In a robot shoulder, the inner ring of a crossed roller bearing (40 mm bore, 51.5 mm outside) must be held down on its hub, and a thin homing flag carried above it. The bearing's upper face stands 0.2 mm above the hub's step, which has eight M3 threads on a 33 mm circle at 10°, 45° and every 45° on to 315°; a 25 mm neck rises through the middle. A fixed optical switch has its 3.5 mm slot 8 to 11.5 mm above the bearing face and the tips of its jaws 25.5 mm from the axis, the flag is 1.5 mm thick, and the fixed housing round it is bored 57 mm. For 200 arms a year.

The flag should run in the middle of the switch's slot. A ring 9 mm high puts its 1.5 mm thickness at 9 to 10.5 mm, with 1 mm free on each side. One piece thus does both jobs.

The outside is 47 mm. It bears on the inner ring from 40 mm outward and stays clear of the fixed outer ring, and of the switch's jaws by 2 mm. Because the bearing stands 0.2 mm above the hub's step, the screws press on the bearing and not on the hub.

The load is a steady clamp spread over eight screws, so aluminium is enough and adds little to the turning mass. The ring is turned from bar with a 25.2 mm bore that clears the neck. Eight 3.4 mm holes are drilled afterwards on the hub's pattern.

The model, in CadQuery:

```python
"""Clamp ring."""

import math
import cadquery as cq

CLEAR = {2: 2.4, 2.5: 2.9, 3: 3.4, 4: 4.5, 5: 5.5}
EDGE = 0.3  # broken edges


def polar(radius, angle):
    return radius * math.cos(math.radians(angle)), radius * math.sin(math.radians(angle))


INNER_SHOULDER = 47
HUB_NECK = 25
RING_H, RING_PCD = 9, 33
RING_SCREWS = [polar(RING_PCD / 2, angle) for angle in (10, *range(45, 360, 45))]  # one stands out of step, so that the flag fits one way only


def plain_ring(bore, outside, length, edge=EDGE):
    return (
        cq.Workplane("XY")
        .circle(outside / 2)
        .circle(bore / 2)
        .extrude(length)
        .faces("|Z")
        .edges()
        .chamfer(edge)
    )


ring = (
    plain_ring(HUB_NECK + 0.2, INNER_SHOULDER, RING_H)
    .faces(">Z")
    .workplane(origin=(0, 0, 0))
    .pushPoints(RING_SCREWS)
    .hole(CLEAR[3])
)

result = ring
```
